Operators look through the back of a pod to see whether wafers are inside, so the piece that closes it must let light through. Datum: the pod's flat rear rim, on the pod's centre. The rim measures 184 × 132 mm outside, with 6 mm corners. It has M3 inserts at (±86, ±60) mm and an opening of about 161 × 117 mm. Round each screw stands a steel spacer, 5 mm wide and 9.5 long.

A rubber gasket runs on a line of 158.5 × 114.5 mm with 7.5 mm corners. It has a slot 1.4 mm wide and 2.5 deep under a 1 mm web, and its lip works in a gap of 2 mm to the rim. It pushes back with about 6 N in all. The piece is handled by hand, wiped with dilute isopropanol, and stays on in use. 600 a year.

Clear, tough and ribbed points to moulded polycarbonate, tinted amber. The window is a tray of 184 × 132 mm with a 2.5 mm wall and 1° draft. Its rim ends 0.2 mm short of the pod, so the spacers alone set the distance.

A rib 1.6 mm thick at its crest follows the gasket's line and ends 3 mm from the rim plane: 1 mm for the gasket's web and 2 mm for its lip. The slot grips it by 0.1 mm a side. The rib runs inside the four screws, so no screw hole opens into the pod.

Each screw has a boss with a 6.5 mm well round its spacer. Sixteen level ribs, 1.5 mm high, stiffen the face, with a small frame at each side. They blur the view somewhat, which a sample must show to be acceptable.

CAD program (build123d, mm):

```python
"""Pod window, built about the pod's middle: the pod's rear rim lies at x = -97, and the window behind it, toward -x; z is up."""

from math import radians, tan
from build123d import *

CLEARANCE = {2.5: 2.7, 3: 3.4, 4: 4.5, 5: 5.5, 6: 6.6}
POD_WALL = 2.5
DRAFT = 0.5
FLOOR_R = 1.25
ROOT_R = 0.7
FRAME_W = 184
RIM_X = (-97, -93)
RIM_H = 132
RIM_R = 6
FLANGE_EDGE_R = 2
WINDOW_X = (-109, -97.2)
LIP_GAP = 2
WINDOW_SEAL = (158.5, 114.5, 7.5)
SEAL_RIB_T = 1.6
GASKET_WALL = 1
WINDOW_SCREWS = [(i * (FRAME_W / 2 - RIM_R), j * (RIM_H / 2 - RIM_R)) for i in (-1, 1) for j in (-1, 1)]
RIBS = 16
RIB_PITCH = 6.7
RIB_W = 2.4
RIB_H = 1.5
WINDOW_RIB_L = 106
GRIP_H = 20
GRIP_R = 3.5
GRIP_INNER_R = 1.5
WINDOW_GRIP_Y = 81
WINDOW_GRIP_L = 14
MULLION_Y, MULLION_H = 66, 116
DIMPLES = [(-44, -59), (0, -59), (44, -59), (-86, 32), (86, 32)]
DIMPLE_D = 3.5
DIMPLE_SINK = 1.2
WELL_D, WELL_BOSS_D, WELL_R = 6.5, 10, 0.4  # the well round a screw's spacer, its boss, and the rounding of its floor
X = Vector(1, 0, 0)
Y = Vector(0, 1, 0)
ON_FACE = (Align.CENTER, Align.CENTER, Align.MIN)


def facing(at, way):
    """A place whose z axis points that way."""
    return Plane(origin=at, z_dir=way, x_dir=Y if abs(way.X) else X).location


def across(x):
    """The sketch plane at x; it is drawn on in (y, z)."""
    return Plane.YZ.offset(x)


def about(half, middle=0):
    return middle - half, middle + half


def holes(places, way, d, depth, counterbore=None, countersink=None):
    """Holes that enter at the places and run that way; counterbore is (diameter, depth)."""
    with Locations(*[facing(at, way) for at in places]):
        Cylinder(d / 2, depth, align=ON_FACE, mode=Mode.SUBTRACT)
        if counterbore:
            Cylinder(counterbore[0] / 2, counterbore[1], align=ON_FACE, mode=Mode.SUBTRACT)
        if countersink:
            Cone(countersink / 2, d / 2, (countersink - d) / 2, align=ON_FACE, mode=Mode.SUBTRACT)


def bosses(tips, way, d, height):
    """Drafted bosses, from their tips that way to the wall they stand on."""
    with Locations(*[facing(at, way) for at in tips]):
        Cone(d / 2, d / 2 + height * tan(radians(2 * DRAFT)), height, align=ON_FACE)


def cored(places, way, d, depth):
    """Moulded holes, d across at the mouth, that narrow by the draft."""
    with Locations(*[facing(at, way) for at in places]):
        Cone(d / 2, d / 2 - depth * tan(radians(DRAFT)), depth, align=ON_FACE, mode=Mode.SUBTRACT)


def drafted(wide_x, narrow_x, width, height, radius, taper=DRAFT, inset=0):
    """A rounded prism along x that has these sizes, less the inset all round, at its wide end."""
    with BuildPart() as prism:
        with BuildSketch():
            RectangleRounded(width - 2 * inset, height - 2 * inset, radius - inset)
        extrude(amount=wide_x - narrow_x, taper=taper)
    return facing((wide_x, 0, 0), -X) * prism.part


def round_floor(piece, axis, level, radius=FLOOR_R):
    """Rounds the inside corners of a moulding's floor, which lies across the axis at that level."""
    fillet(piece.faces().filter_by(axis).filter_by_position(axis, *about(0.01, level)).edges(), radius)


def blend(piece, feature):
    """Adds ribs or a flange to a moulding and rounds their roots."""
    wall = piece.part
    add(feature)
    fillet(new_edges(wall, feature, combined=piece.part), ROOT_R)


def rib_field(length):
    """Level ribs between two upright ones."""
    with BuildSketch() as field:
        with GridLocations(0, RIB_PITCH, 1, RIBS):
            Rectangle(length, RIB_W)
        with GridLocations(length, 0, 2, 1):
            Rectangle(RIB_W, (RIBS - 1) * RIB_PITCH + RIB_W)
    return field.sketch


def grip_frame(length):
    with BuildSketch() as frame:
        RectangleRounded(length, GRIP_H, GRIP_R)
        RectangleRounded(length - 2 * RIB_W, GRIP_H - 2 * RIB_W, GRIP_INNER_R, mode=Mode.SUBTRACT)
    return frame.sketch


def seal_rib():
    crest, root = RIM_X[0] - LIP_GAP - GASKET_WALL, WINDOW_X[0] + FLANGE_EDGE_R
    with BuildPart() as rib:
        add(drafted(crest, root, *WINDOW_SEAL, -DRAFT, -SEAL_RIB_T / 2))
        add(drafted(crest, root, *WINDOW_SEAL, DRAFT, SEAL_RIB_T / 2), mode=Mode.SUBTRACT)
    return rib.part


face, rim = WINDOW_X
with BuildPart() as window:
    add(drafted(rim, face, FRAME_W, RIM_H, RIM_R, 2 * DRAFT))
    fillet(window.faces().sort_by(Axis.X)[0].edges(), FLANGE_EDGE_R)
    add(drafted(rim, face + POD_WALL, FRAME_W, RIM_H, RIM_R, 2 * DRAFT, POD_WALL), mode=Mode.SUBTRACT)
    bosses([(rim, *at) for at in WINDOW_SCREWS], -X, WELL_BOSS_D, rim - face - FLANGE_EDGE_R)
    round_floor(window, Axis.X, face + POD_WALL)
    cored([(rim, *at) for at in WINDOW_SCREWS], -X, WELL_D, rim - face - POD_WALL)
    fillet(window.edges(Select.LAST).group_by(Axis.X)[0], WELL_R)
    blend(window, seal_rib())
    with BuildSketch(across(face)):
        add(rib_field(WINDOW_RIB_L))
        with GridLocations(2 * MULLION_Y, 0, 2, 1):
            Rectangle(RIB_W, MULLION_H)
        with GridLocations(2 * WINDOW_GRIP_Y, 0, 2, 1):
            add(grip_frame(WINDOW_GRIP_L))
    blend(window, extrude(amount=RIB_H, both=True, mode=Mode.PRIVATE))
    holes([(face, *at) for at in WINDOW_SCREWS], X, CLEARANCE[3], POD_WALL)
    holes([(face, *at) for at in DIMPLES], X, DIMPLE_D, DIMPLE_SINK)

result = window.part
```
